- Joins the end of a rover's leg tube to two side plates, which hold the pivot of a two-wheeled bogie.
- Datum: the centre of the tube's square end, x along the tube and y up, square to it. With the rover level, the tube slopes 15.5 degrees down toward this end. The tube is 44 mm in diameter and joined for good.
- The plates' inner faces stand 48 mm apart, even about the tube. They are 6 mm thick and must come off for service.
- The pivot is at (69.6, -42.2). A bogie hub 52 mm in diameter turns there between the plates.
- With a wheel on a stone the bogie pushes up with 470 N, 109 mm outboard of the tube. The outer plate then takes about 1.2 kN and the inner one 0.7 kN the other way.
- Outdoors. Two a year.

The two plates are loaded in opposite directions, so they must not creep on the block. Screws in clearance holes would let them, so I separate the tasks: dowels carry and screws clamp.

Two 6 mm dowels pass through the block and both plates, 35 mm apart. The outer plate's 1.2 kN acts about 38 mm behind them, which puts some 1.5 kN on a dowel, or 55 MPa in shear. Three M5 threads in each side, 12 mm deep, hold the plates on.

The block is 6061-T6, to weld to the tube. It is milled, because its two sides set the plates parallel. At 50 x 48 mm its face leaves 2 to 3 mm round the tube for the weld. It is only 25 mm long, so the bogie's hub stays more than 20 mm clear. Threads and dowel holes are finished after welding.

The part in build123d (millimetres):

```python
"""Knee block. z = 0 is one of its sides; the brief's datum, the tube's centre, lies at z = 24."""

from collections import namedtuple
from math import radians, tan
from build123d import *

SIDES = (-1, 1)  # the two signs that both() gives a value
UP = (0, 0, 1)
DOWN = (0, 0, -1)
ON, CORNER = (Align.CENTER, Align.CENTER, Align.MIN), (Align.MIN,) * 3
PITCH = {3: 0.5, 4: 0.7, 5: 0.8, 6: 1, 8: 1.25, 10: 1.5, 16: 1.5}  # ISO coarse, except M16 x 1.5


def both(*values):
    return [s * v for v in values for s in SIDES]


def grid(xs, ys):
    return [(x, y) for x in xs for y in ys]


EDGE_THREAD = 12
DOWEL_GRIP = 0.01
KNEE_L = 25
KNEE_H = 50
KNEE_W = 48
KNEE_SCREWS = ((9, 17), (16, 0), (9, -17))
KNEE_DOWEL, KNEE_DOWELS = 6, grid((18.5,), both(17.5))  # through the block and both plates: they carry the bogie
Bore = namedtuple("Bore", "at along d depth kind blind")


def holes(points, z, d, depth, kind="drill", blind=False):
    """Holes down from the face at height z; kind is drill, ream or tap."""
    return [Bore((x, y, z), DOWN, d, depth, kind, blind) for x, y in points]


def edge_threads(points, z, along, d=4, depth=EDGE_THREAD):
    return [Bore((x, y, z), along, d, depth, "tap", True) for x, y in points]


def pilot(bore):
    """Diameter and full depth of the drill that goes before the tap or reamer."""
    if bore.kind == "tap":
        return round(bore.d - PITCH[bore.d], 2), bore.depth + 3 * PITCH[bore.d] * bore.blind
    if bore.kind == "ream":
        return round(bore.d - (0.1 if bore.blind else 0.2), 1), bore.depth + bore.blind
    return bore.d, bore.depth


def drill(bores):
    """Cuts the holes into the part being built; blind ones end in the drill's point."""
    for kind in dict.fromkeys(b[2:] for b in bores):
        same = [b for b in bores if b[2:] == kind]
        d, depth = pilot(same[0])
        mouths = [Plane(b.at, z_dir=b.along) for b in same]
        with Locations(*mouths):
            Cylinder(same[0].d / 2, same[0].depth, align=ON, mode=Mode.SUBTRACT)
            if same[0].blind:
                Cylinder(d / 2, depth, align=ON, mode=Mode.SUBTRACT)
        if same[0].blind:
            with Locations(*[m.offset(depth) for m in mouths]):
                Cone(d / 2, 0, d / 2 / tan(radians(59)), align=ON, mode=Mode.SUBTRACT)


def block(xs, ys, zs, mode=Mode.ADD):
    with Locations((xs[0], ys[0], zs[0])):
        Box(xs[1] - xs[0], ys[1] - ys[0], zs[1] - zs[0], align=CORNER, mode=mode)


KNEE_HOLES = holes(KNEE_SCREWS, KNEE_W, 5, EDGE_THREAD, "tap", True) + edge_threads(KNEE_SCREWS, 0, UP, 5) + holes(KNEE_DOWELS, KNEE_W, KNEE_DOWEL - DOWEL_GRIP, KNEE_W, "ream")

with BuildPart() as knee:
    block((0, KNEE_L), both(KNEE_H / 2), (0, KNEE_W))
    drill(KNEE_HOLES)

result = knee.part
```
